Under a robot's lifting platform a fixed cover keeps dirt and fingers out of the mechanism; 300 a year. Heights are from the ground, positions from the robot's centre. The lowered platform has ribs down to 241 mm, up to 50 mm wide, round a rectangle at x = ±370, y = ±270. Its four seats reach down to 260 mm at x = ±200, y = ±225, and there blades of 84 x 18 mm pass through the cover. From y = ±236 to ±250 the seats reach down to 256 mm. Eight ledges at y = ±165 to ±205 reach down to 260 mm. Fingers need 25 mm everywhere. Crank arms beneath swing up to 230 mm. The cover rests on frame pads at y = ±145: at 232.1 mm for x = -292, -170 and 165, and at 211.1 mm for x = 490, each with an M4 thread. Flat lids round its nose and tail have their tops at 181 mm; between them, from x = -200 to 510, the robot's shell lies under its flanks with its top at 178 mm. At x = 0 a wheel arch reaches in to y = 373 on each side; its inner wall has an outside radius of 115.5 mm about an axle 100 mm up. Its outer wall, 136 mm in radius, starts at y = 378.5. Boards and battery need an opening from x = -190 to 523, 276 mm wide, under a 2 mm service cover. At x = 430 the battery's strap, 40 mm wide and 306 mm long across the robot, has to lift out through it too.

Crank arms push the roof up while the platform's finger gap pushes it down, so the height has to change from place to place. A large thin shell with such steps suits vacuum forming: 4 mm ABS sheet, one tool, 3 degrees of draft and about 2.9 mm of wall left.

The roof is at 235 mm. That gives 25 mm under the seats and ledges, and its inside at 232.1 mm clears the arms by 2 mm. Under the ribs a gutter 100 mm wide sinks to 214 mm. Even with the 2 mm service cover lying in it, 25 mm remain. The seats' lower parts hang over it too, 42 mm above its floor and at least 28 mm from the roof's edge.

The walls end at 182.5 mm, just above the lids. Along the flanks that leaves a slot of 4.5 mm over the shell, too narrow for a finger. Dirt still gets through it, so a strip of soft foam 6 mm thick must be stuck on the shell under each flank. Routing after forming cuts the service opening, four holes of 92 x 26 mm that leave the blades 4 mm all round, eight screw holes over the frame's pads, and a relief of R117 in each flank, 1.5 mm clear of the wheel arch's inner wall. The arch's outer wall stands only 0.5 mm outside the flanks' lower edge, so the cover may measure 757 mm over its flanks at most, against 756 mm as drawn. That is too tight: forming can add about 2 mm at this size, and 15 K of warmth another 1 mm. The flanks must be drawn 752 mm apart, which leaves 2.5 mm on each side.

CAD program (FreeCAD, mm):

```python
"""Hood."""

import math

import FreeCAD as App
import Part
from FreeCAD import Vector

LENGTH = 1280
HEIGHT = 275
CLEARANCE = {3: 3.4, 4: 4.5, 5: 5.5, 6: 6.6, 8: 9, 10: 11}
FORM_DRAFT = 3
SHELL_TOP = 178
TRIM_R = 6.5
LID_T = 3
HOOD_Z, HOOD_TOP, HOOD_W, HOOD_EDGE = SHELL_TOP + LID_T + 1.5, 235, 756, 7
HOOD_NOSE, HOOD_SHOULDER, HOOD_TAIL, HOOD_FRONT_R, HOOD_REAR_R = -456, -232, 534, 70, 75
HOOD_T = 2.9
HOOD_SCREW_X = (-292, -170, 165, 490)
WELL_X, WELL_W, WELL_NOTCH = (-190, 523), 276, (48, 310)  # the hood's opening over boards, fuses and battery, and its notch for the battery strap
HOOD_HATCH_W = 320
HOOD_HATCH_T = 2
ARCH_BORE = 113
HOOD_RELIEF = ARCH_BORE + 4
DECK_T = 6
PAD_T = 3
DECK_Z = HEIGHT - PAD_T - DECK_T
RIB_W = 50
RIB_H = 25
RIB_X = 370
RIB_Y = 275
FINGER_GAP = 25  # ISO 13854: the lowered deck keeps this much to the hood and its hatch, also at its ribs, seats and ledges
GUTTER_Z, GUTTER_W, GUTTER_ROOT, GUTTER_LIP = DECK_Z - RIB_H - FINGER_GAP - HOOD_HATCH_T, RIB_W + 2 * FINGER_GAP, 8, 12
ISLAND_R, BANK_X, NOSE_BANK_R = 40, 180, 40
WEB_Y = 141
WEB_T = 8
WEB_X = 528
WHEEL_R = 100
WHEEL_W = 50
WHEEL_Y = 347
TRACK_X = 200
TRACK_Y = 216
TRACK_L = 84
TRACK_T = 18
STRAP_X = 430
SIDES = (-1, 1)  # left, right
SLOPE = math.tan(math.radians(FORM_DRAFT))


def rounded(corners, z=0, grow=0):
    """A closed wire at height z round counterclockwise corners (x, y, radius), grown sideways."""
    points = [Vector(x, y, z) for x, y, r in corners]
    arcs = []
    for i, (x, y, r) in enumerate(corners):
        before = (points[i] - points[i - 1]).normalize()
        after = (points[(i + 1) % len(points)] - points[i]).normalize()
        half = before.getAngle(after) / 2
        to_centre = (after - before).normalize()
        step = grow if before.cross(after).z > 0 else -grow
        r = r + step
        corner = points[i] - to_centre * (step / math.cos(half))
        reach = r * math.tan(half)
        arcs.append((corner - before * reach, corner + to_centre * (r / math.cos(half) - r), corner + after * reach))
    edges = []
    for i, (start, middle, end) in enumerate(arcs):
        edges.append(Part.Arc(start, middle, end).toShape())
        edges.append(Part.LineSegment(end, arcs[(i + 1) % len(arcs)][0]).toShape())
    return Part.Wire(edges)


def drafted(corners, z, height, low, high):
    """A solid that is grown by low at its foot and by high at its top."""
    return Part.makeLoft([rounded(corners, z, low), rounded(corners, z + height, high)], True, True)


def rectangle(x, y, length, width, r):
    """The corners of a rounded rectangle about a centre."""
    return [(x + i * length / 2, y + j * width / 2, r) for i, j in ((-1, -1), (1, -1), (1, 1), (-1, 1))]


def lengthwise(xs, width, r):
    """A rounded rectangle on the centre line, from one x to the other."""
    return rectangle(sum(xs) / 2, 0, xs[1] - xs[0], width, r)


HOOD_SCREWS = [(x, s * (WEB_Y + WEB_T / 2)) for x in HOOD_SCREW_X for s in SIDES]  # all but the first pair hold the hood's hatch too


def hood_plan():
    return [
        (HOOD_NOSE, 0, HOOD_FRONT_R),
        (HOOD_SHOULDER, -HOOD_W / 2, HOOD_FRONT_R),
        (HOOD_TAIL, -HOOD_W / 2, HOOD_REAR_R),
        (HOOD_TAIL, HOOD_W / 2, HOOD_REAR_R),
        (HOOD_SHOULDER, HOOD_W / 2, HOOD_FRONT_R),
    ]


def gutter(floor, depth, low, high):
    """The gutter runs under the deck's ribs, round an island and behind the nose, and opens over both flanks and the tail"""
    x, y, wide, gate = RIB_X + GUTTER_W / 2, RIB_Y + GUTTER_W / 2, HOOD_W / 2 + GUTTER_W / 2, HOOD_HATCH_W / 2 + 2 * GUTTER_ROOT
    half = [(HOOD_TAIL + GUTTER_W / 2, gate), (x, gate), (x, y), (-BANK_X, y), (-BANK_X, wide), (-WEB_X, wide)]
    outline = [(px, py, FINGER_GAP) for px, py in half + [(px, -py) for px, py in reversed(half)]]
    island = rectangle(0, 0, 2 * RIB_X - GUTTER_W, 2 * RIB_Y - GUTTER_W, ISLAND_R)
    nose_bank = Part.makeCone(NOSE_BANK_R - low, NOSE_BANK_R - high, depth, Vector(-x - NOSE_BANK_R, 0, floor))
    return drafted(outline, floor, depth, low, high).cut(drafted(island, floor, depth, -low, -high)).cut(nose_bank)


def hood_roof(wall):
    """All that lies under the roof and its gutter."""
    floor, depth = GUTTER_Z - wall, HOOD_TOP - GUTTER_Z
    low, high = [wall + (rise + HOOD_T + 1 - wall) * SLOPE for rise in (0, depth)]
    roof = Part.makeBox(LENGTH, LENGTH, floor + depth, Vector(-LENGTH / 2, -LENGTH / 2, 0))
    roof = roof.cut(gutter(floor, depth, low, high))
    for z, r in ((floor + depth, GUTTER_LIP - wall), (floor, GUTTER_ROOT + wall)):
        roof = roof.makeFillet(r, [e for e in roof.Edges if abs(e.CenterOfMass.z - z) < 0.01 and e.Length < LENGTH - 1])
    return roof


def hood_body(wall, below=0):
    inset, height = wall - below * SLOPE, DECK_Z - HOOD_Z + below
    body = drafted(hood_plan(), HOOD_Z - below, height, -inset, -inset - height * SLOPE)
    body = body.common(hood_roof(wall)).removeSplitter()
    walls = [f for f in body.Faces if f.BoundBox.ZMin < HOOD_Z + 1]
    rim = [e for f in walls for e in f.Edges if e.BoundBox.ZMin > HOOD_Z + 1]
    return body.makeFillet(HOOD_EDGE - wall, rim)


def hood_openings():
    return [rectangle(i * TRACK_X, j * (TRACK_Y + TRACK_T / 2), TRACK_L + 8, TRACK_T + 8, TRIM_R) for i in SIDES for j in SIDES]


def hood_well():
    return [lengthwise(WELL_X, WELL_W, TRIM_R), rectangle(STRAP_X, 0, *WELL_NOTCH, TRIM_R)]


outside, inside, openings = hood_body(0), hood_body(HOOD_T, 1), hood_openings() + hood_well()
hood = outside.cut(inside)
for opening in openings:
    hood = hood.cut(Part.Face(rounded(opening)).extrude(Vector(0, 0, HEIGHT)))
for x, y in HOOD_SCREWS:
    hood = hood.cut(Part.makeCylinder(CLEARANCE[4] / 2, HEIGHT, Vector(x, y, 0)))
for s in SIDES:
    hood = hood.cut(Part.makeCylinder(HOOD_RELIEF, WHEEL_W, Vector(0, s * WHEEL_Y, WHEEL_R), Vector(0, s, 0)))

result = hood.removeSplitter()
Part.show(result)
```
